A robot's load deck lies on two square S235 steel tubes with 2 mm walls and 4 mm corner radii, but four of its M6 screws come down 18 mm outside the tubes' outer faces. Each needs a thread there, level with the 30 mm high tube's top so that the deck rests on it too. Should the whole payload stand over one such point, it brings 785 N down. The deck's screws reach 11 mm below its underside, and the outer cover is 58 mm from the tube. At four to a robot, 800 are made a year.

This is a short bracket in bending, so its thickness at the tube and the tube's own wall decide it. A tab of 8 mm S235, 60 mm wide, sees 785 N × 18 mm = 14 N m at the weld, or 22 MPa, and the same 8 mm gives the M6 screw eight turns of thread without a nut.

The tube's 2 mm wall is the weak place. At the corner the moment splits between the tube's top and its side, 7 N m to each. It spreads over the tab's width and 8 mm more at each end. A tab 28 mm wide would be strong enough itself, but it spreads the moment over only 44 mm; that makes about 240 MPa in the wall, and S235 yields at 235 MPa. So the tab is 60 mm wide along the tube: the moment spreads over 76 mm, which brings the wall down to about 139 MPa.

The tab is laser-cut, 32 mm long, and butts against the tube with its top flush. The tube's round corner leaves a groove 4 mm deep there; the weld fills it and is ground flush, so that the deck lies flat. That leaves 14 mm from the thread's centre to the free end and 26 mm to the cover. The two outer corners have an 8 mm radius, out of the way of hands and cables.

The thread is cut after welding, in a jig with the rest of the deck frame. Heat then can't pull it out of line with the deck's holes, and spatter can't clog it.

The part in build123d (millimetres):

```python
"""Deck lug. The origin is on the thread's axis, at the tab's underside; z points up, and the tube's outer face is at x = -18."""

from build123d import *

DOWN = (0, 0, -1)
PITCH = {3: 0.5, 4: 0.7, 5: 0.8, 6: 1, 8: 1.25}
LOAD_SCREW = (168, 143)
TUBE = 30
PLATE_T = 8
POST_X = 135
LUG = (32, 60)  # out from the tube, and along it; the width spares the tube's thin wall


def facing(point, normal):
    return Plane(point, z_dir=normal).location


def tapped(size, points, along, depth, blind=False):
    return [{"at": p, "along": along, "tap": size, "depth": depth, "blind": blind} for p in points]


def drill(holes):
    """Sinks these holes into the part that is being built. Under a blind thread the tap drill runs three pitches on."""
    base = (Align.CENTER, Align.CENTER, Align.MIN)
    for h in holes:
        r, lead = h.get("tap", h.get("d")) / 2, 1
        with Locations(facing(Vector(h["at"]) - Vector(h["along"]) * lead, h["along"])):
            Cylinder(r, h["depth"] + lead * (1 if h.get("blind") else 2), align=base, mode=Mode.SUBTRACT)
            if h.get("blind"):
                Cylinder(r - PITCH[h["tap"]] / 2, lead + h["depth"] + 3 * PITCH[h["tap"]], align=base, mode=Mode.SUBTRACT)
            if "countersink" in h:
                Cone(h["countersink"] / 2 + lead, r, h["countersink"] / 2 + lead - r, align=base, mode=Mode.SUBTRACT)


LUG_HOLES = tapped(6, [(0, 0, PLATE_T)], DOWN, PLATE_T)

with BuildPart() as p:
    with BuildSketch() as s:
        with Locations((POST_X + TUBE / 2 - LOAD_SCREW[0], 0)):
            Rectangle(*LUG, align=(Align.MIN, Align.CENTER))
        fillet(s.vertices().group_by(Axis.X)[-1], 8)
    extrude(amount=PLATE_T)
    drill(LUG_HOLES)

result = p.part
```
